- Cross member under the rear of a tilting bench seat.
- Datum: the tube's centre; it lies level across the bench.
- Each end is welded to a hinge arm; the arms' inner faces are 147 mm apart. The hinge axis is 105 mm behind the datum and 48 mm above it, and each arm can bring 2.2 kN from there.
- Two upright plates, 30 to 35 mm each side of the middle, are welded to the front face and take the load on to the seat's support.
- The seat board lies on top, 25 mm above the datum. Two M8 screws, 50 mm each side of the middle, go up into nuts in the board, driven from below with a socket spanner.
- 2,000 a year.

The arms twist this piece more than they bend it: 2.2 kN × 105 mm = 231 Nm at each end. That calls for a closed section. A 50 x 50 tube with 2.5 mm walls, in S235, takes it at about 20 MPa of shear, which leaves plenty in hand for holes, and its flat top seats the board.

The tube is sawn square to 147 mm, and the arms close its ends. Screws right through the tube would be long and would squeeze it, so they clamp the upper wall only. That wall has 10 mm holes, which give the M8 screws 1 mm of room all round to find their nuts. Below each one, a 22 mm hole in the lower wall lets in the screw, its washer and the socket. All four holes are drilled in a jig before welding, and powder coat follows.

The model, in CadQuery:

```python
"""Seat tube."""

import cadquery as cq

WALL = 2.5
CORNER = 5
PLATE = 5
SQUARE = (50, 50)
RAIL = (50, 20)
PAD_HOLE = 10
SIDE_PLAY = 0.5
HINGE_FLANGE = 1
RAIL_X = 70
SEAT_SCREW = 50
ACCESS_HOLE = 22
RAIL_OUT = RAIL_X + RAIL[1] / 2
SEAT_ARM_X = RAIL_OUT - HINGE_FLANGE - SIDE_PLAY - PLATE


def tube(size, start, end):
    """A sawn tube along x."""
    length = end - start
    middle = ((start + end) / 2, 0, 0)
    outside = cq.Workplane("XY", origin=middle).box(length, *size).edges("|X").fillet(CORNER)
    inside = (
        cq.Workplane("XY", origin=middle)
        .box(length, size[0] - 2 * WALL, size[1] - 2 * WALL)
        .edges("|X")
        .fillet(CORNER - WALL)
    )
    return outside.cut(inside)


screws = cq.Workplane("XY").rarray(2 * SEAT_SCREW, 1, 2, 1)

cross = (
    tube(SQUARE, -SEAT_ARM_X, SEAT_ARM_X)
    .cut(screws.circle(PAD_HOLE / 2).extrude(SQUARE[1], both=True))
    .cut(screws.circle(ACCESS_HOLE / 2).extrude(-SQUARE[1]))  # lets a socket spanner in
)

result = cross
```
